A small tracked vehicle has two upright frame plates inside each track. This part joins them and keeps them apart; two are used per track. The front one also backs the screw that tensions the track.

- Gap between the frame plates: 114 mm.
- Tension screw: M12, running fore and aft midway between the plates. Heights count from its axis. It threads through the part, and a lock nut sits on the rear face.
- Load: up to 6.3 kN along the screw, from twice the peak track pull of 3.1 kN.
- The track's guide lugs pass 72 mm above and below the axis.
- Fore and aft there is 45 mm between a roller and the tensioner.
- Works in water with sand.
- 160 a year, all alike.

The tie is a beam 114 mm long with the screw pushing at its middle. I make it a flat plate of 304, laser-cut to the exact gap, so that it serves as the spacer while the frames are welded.

It is 90 mm high, from 30 below the screw to 60 above, which clears the guide lugs by 12 mm at the top. Taken as freely supported, it sees 6,300 x 114/4 = 180 N m. Across the hole, 78 mm of width is left. At 12 mm thick that gives 96 MPa. An 8 mm plate would reach 216 and start to yield.

The thickness also gives the M12 thread one diameter of length. The hole is drilled and tapped in a jig. The rear tie has the same hole, though no screw uses it, so there is one part to cut and no way to mix them up.

The part in FreeCAD (millimetres):

```python
"""Frame tie. It sets the frames' gap, and is welded in with bars through their axle holes.

It is drawn flat: y is the height above the ground, and the screw's axis lies at y = 125."""

import FreeCAD as App
import Part
from FreeCAD import Vector

AXLE_Z = 125
FRAME_GAP = 114
TIE_T = 12
TIE_Z = (95, 185)

plate = Part.makeBox(FRAME_GAP, TIE_Z[1] - TIE_Z[0], TIE_T, Vector(-FRAME_GAP / 2, TIE_Z[0], 0))
hole = Part.makeCylinder(12 / 2, TIE_T + 2, Vector(0, AXLE_Z, -1))  # for the tension bolt

result = plate.cut(hole)
Part.show(result)
```
